This part joins a drone's landing hoop to two rubber mounts. The mounts are 20 mm across, stand 30 mm apart along x and have M6 threads in their lower faces; datum is midway between them. The hoop is a 28 mm tube along y, directly under the mount at x = +15 mm, and should lie no more than 8 mm below it. An M6 screw crosses the hoop along x at mid-height, through a bonded solid bush 29 mm long.

A touchdown at 1.2 m/s pushes the hoop up with about 1,100 N; in flight the gear hangs from the part. A brace tube's near side passes 18 mm outboard of the mounts' centre line. Salt water reaches it. Twenty a year.

Landing load should go straight from the hoop into the rubber, and the screw should only hold things together. So the hoop bears on the underside of a 5 mm plate, right below one mount, and the cross screw goes into a lug beside it.

Plate and lug are one piece milled from 6061-T6, which keeps the corner between them free of joints. The plate is 52 x 24 mm and covers both mounts; its half width of 12 mm stays clear of the brace.

The screw above the hoop has to be countersunk, since the tube lies against the plate there. The other hole is plain. The lug is 8 mm thick and 22 mm deep, tapped M6 at 14 mm below the plate, the hoop's mid-height. Its face is 14.5 mm from the hoop's axis, so the bush's end seats on it and the tube isn't squeezed. The part is anodised, with the thread masked. That leaves bare aluminium in the thread, which salt water would eat away round a stainless screw, so the screw goes in with anti-corrosion jointing paste.

CAD program (build123d, mm):

```python
"""Foot. The hoop bears on the plate, under a sunk screw, and is screwed to the lug.
z = 0 is the plate's underside, 5 mm below the mounts' lower faces."""

from build123d import *

STATION = 252
CLEAR = {3: 3.4, 4: 4.5, 5: 5.5, 6: 6.6, 8: 9}  # clearance holes, ISO 273 medium
SUNK_HEAD = 2.24  # in diameters, ISO 10642
LEAD_IN = 0.5
HOOP_X = 267
HOOP_D = 28
BUSH_L = 29
BRACKET_L = 52
FOOT_T = 5
FOOT_W = 24
FOOT_ROUND = 5
LUG_T, LUG_H = 8, 22  # under the plate, on the hoop's -x side
DAMPER_X = HOOP_X - STATION
LUG_FACE = DAMPER_X - BUSH_L / 2
BOTH = (1, -1)
UP = (0, 0, 1)
AFT = (-1, 0, 0)
ON_BASE = (Align.CENTER, Align.CENTER, Align.MIN)
CUT = Mode.SUBTRACT


def at(point, way=UP):
    """A place whose z axis points along way."""
    return Plane(point, z_dir=way).location


def rod(point, way, d, length, mode=Mode.ADD):
    """A round boss from point along way."""
    with Locations(at(point, way)):
        Cylinder(d / 2, length, align=ON_BASE, mode=mode)


def hole(point, way, d, depth):
    rod(point, way, d, depth, CUT)


def countersink(point, way, d):
    with Locations(at(point, way)):
        Cone(SUNK_HEAD * d / 2, d / 2, (SUNK_HEAD - 1) * d / 2, align=ON_BASE, mode=CUT)


def block(xs, ys, zs, mode=Mode.ADD):
    """A box between two x, two y and two z."""
    with Locations(tuple((a + b) / 2 for a, b in (xs, ys, zs))):
        Box(*(abs(b - a) for a, b in (xs, ys, zs)), mode=mode)


def about(middle, size):
    return middle - size / 2, middle + size / 2


with BuildPart() as foot:
    with BuildSketch():
        RectangleRounded(BRACKET_L, FOOT_W, FOOT_ROUND)
    extrude(amount=FOOT_T)
    block((LUG_FACE - LUG_T, LUG_FACE), about(0, FOOT_W), (-LUG_H, 0))
    chamfer(foot.edges().filter_by(Axis.Y).group_by(Axis.Z)[0], LEAD_IN)
    for s in BOTH:
        hole((s * DAMPER_X, 0, 0), UP, CLEAR[6], FOOT_T)
    countersink((DAMPER_X, 0, 0), UP, 6)
    # Tapped M6. The part is anodised with this thread masked, so its stainless screw goes in with jointing paste
    hole((LUG_FACE, 0, -HOOP_D / 2), AFT, 6, LUG_T)

result = foot.part
```
